- The visible body of a scale's large sliding weight, handled at every weighing and wiped daily.
- Datum: the weight's left face; all lengths run along its axis.
- Inside is a steel cylinder, 64.2 mm in diameter, from 0.6 to 50 mm, which is bonded in. Screw heads behind it reach 58.4 mm.
- A cap with a 66 mm bore, 0.6 mm thick and with a 1.5 mm inside corner, closes the left end over the shell's rim.
- The right end strikes a stop pin and must lie at 60 mm.
- The beam's bar, 20 mm high and 4 mm thick, passes out through the right end, centred on the axis. Its top edge is notched and must not be touched.
- To move the weight, the user raises its left end by about 1 mm.
- 2,000 a year.

Only the skin needs to resist hands and cleaner, so the shell is 0.8 mm stainless 304 around the plain steel cylinder. A drawn cup has no seam and closes the right end in the same piece. At 57.9 mm deep and 66 mm across it takes two draws, with an inside corner of 2 mm, 2.5 times the sheet.

The bore is 64.4 mm, which leaves 0.1 mm all round for adhesive. The rim starts 2.1 mm from the left face, just clear of the cap's inside corner.

The bar's slot is pierced in the floor, 4.6 mm wide and 24.2 mm high. It stands 1 mm above the bar, so the notches never touch it, and 3.2 mm below. Polishing finishes it.

The model, in CadQuery:

```python
"""Large shell. z = 0 is the outside of its right end, and z runs left to the rim; y is up."""

import cadquery as cq

LOWER_H = 20
CAP_T = 0.6
CAP_R = 1.5
SLOT_W = 4.6
SLOT_PLAY = 2.2
LARGE_D, LARGE_WALL, LARGE_L, LARGE_R, LARGE_SLOT_H = 66, 0.8, 60, 2, LOWER_H + 2  # its slots never touch the notches


def cup(d, t, radius, height, bar_h):
    """A drawn cup of bore d, with a slot for the bar in its floor."""
    outer_r = radius + t
    piece = (
        cq.Workplane("XZ")
        .lineTo(d / 2 + t - outer_r, 0)
        .tangentArcPoint((outer_r, outer_r))
        .lineTo(d / 2 + t, height)
        .lineTo(d / 2, height)
        .lineTo(d / 2, t + radius)
        .tangentArcPoint((-radius, -radius))
        .lineTo(0, t)
        .close()
        .revolve(360, (0, 0), (0, 1))
    )
    slot = (
        cq.Workplane("XY")
        .center(0, -SLOT_PLAY / 2)
        .rect(SLOT_W, bar_h + SLOT_PLAY)
        .extrude(t)
    )
    return piece.cut(slot)


SHELL_IN = CAP_T + CAP_R
LARGE_SHELL = (LARGE_D - 2 * LARGE_WALL, LARGE_WALL, LARGE_R, LARGE_L - SHELL_IN, LARGE_SLOT_H)

result = cup(*LARGE_SHELL)
```
